Water that creeps along a pump's plunger rod must be thrown off before it reaches the oil seal. The part moves with the rod and is clamped in its stack.

- Datum: the rod's shoulder, 14 mm diameter with a 0.6 mm chamfer. A 6 mm stem continues forward from it.
- In front, a sleeve presses on the part with a ring 8.4 mm inside and 14 mm outside.
- The nut clamps the stack with about 4.2 kN; each delivery stroke adds 7.6 kN.
- Stroke 5 mm. At mid-stroke the oil seal's back is 3.9 mm behind the datum, and a wall is 5 mm ahead.
- The chamber round it narrows to 23.3 mm.
- Water up to 60 °C.
- 12,000 a year, three to a pump.

Although it only flings water, this disc lies in the path of the whole plunger force. The chamfer and the sleeve's recess leave a ring from 8.4 to 12.8 mm to carry it, 73 mm². That gives 11,800 N / 73 mm² = 161 MPa, which is too much for plastic or rubber. I stamp it from 304 stainless, which also stands the water.

The outside diameter is 22 mm. It stands 4 mm proud of the rod all round, so water running along the rod has to climb it, and it still clears the chamber by about 0.65 mm.

At 0.76 mm thick it takes little of the axial room: 1.4 mm is left to the seal at one end of the stroke and 1.7 mm to the wall at the other. The 6.2 mm hole slips over the stem. It stays flat, because both clamping faces are flat.

CAD program (FreeCAD, mm):

```python
"""Slinger."""

import FreeCAD as App
import Part
from FreeCAD import Vector

STEM_D = 6
SLINGER_T = 0.76
SLINGER = (STEM_D + 0.2, 22, SLINGER_T)


def make_flat(inner, outer, thick):
    disc = Part.makeCylinder(outer / 2, thick)
    return disc.cut(Part.makeCylinder(inner / 2, thick))


result = make_flat(*SLINGER)
Part.show(result)
```
